A lidar (150 g) and a depth camera (75 g) look ahead from the nose of a self-driving cleaning machine. They sit on a bracket outside a plastic cover; this part ties that bracket to the steel frame behind the cover.

Datum: midway between the two lower screws, on the face toward the cover; v runs up the slope.

- Four M5 × 16 screws at (±38, 0) and (±38, 31). They first pass 8 mm of bracket and spacer.
- The cover's inner face lies 1 mm above this face.
- Two upright frame plates, inner faces at u ±48, offer their edges from v −8 to 43.
- The lidar's lead and plug come down through the cover around (0, 23).
- The sensors must keep their aim when someone leans on the nose.
- Nobody can reach behind it once the cover is on.
- Needed: 300 a year.

Aim matters more than strength here, so the sensors stand on steel and not on the plastic cover. The part is a block of S235, 96 × 51 × 10 mm, laser-cut and welded between the two frame plates; its width is exactly their distance.

No nut can be held from behind, so the holes themselves are tapped M5. The screws have 8 mm left after bracket and spacer, and 10 mm of plate takes all of it.

A notch 44 mm wide, open at the upper edge, lets the lidar's lead and plug pass. It leaves a bridge 19 mm deep along the lower edge, which keeps both ends in line, and at least 13.5 mm of steel between the notch and each threaded hole.

The part in OpenSCAD (millimetres):

```openscad
/*
Nose stay. Ties the lidar and the front camera to the frame.

Drawn where it stands in the machine: x to the machine's left, y rearward, z up from the floor.
The brief's datum is at (0, 240.2, 1098.1); u runs along x, and v rises rearward at 35.6 degrees.
Lengths up SLOPE are 287 more than v.
*/

$fn = 96;

SLOPE = [[4, 935], [272, 1127]];  // (y, z) at the foot and the top
NOSE_GAP = 5;
NOSE_FEET = [for (x = [-38, 38], run = [287, 318]) [x, run]];
CHEEK_X = 48;
STAY_T = 10;

// Places children on the slope: x to the left, y up the slope, z out of it.
module on_slope() {
    rise = SLOPE[1] - SLOPE[0];
    translate([0, SLOPE[0][0], SLOPE[0][1]])
        rotate([atan2(rise[1], rise[0]), 0, 0])
            children();
}

module rect(u0, u1, v0, v1) {
    translate([u0, v0]) square([u1 - u0, v1 - v0]);
}

on_slope()
    translate([0, 0, -NOSE_GAP - STAY_T])
        linear_extrude(STAY_T)
            difference() {
                rect(-CHEEK_X, CHEEK_X, 279, 330);
                offset(r = 6) offset(delta = -6) rect(-22, 22, 298, 340);
                for (foot = NOSE_FEET)
                    translate(foot) circle(d = 5);
            }
```
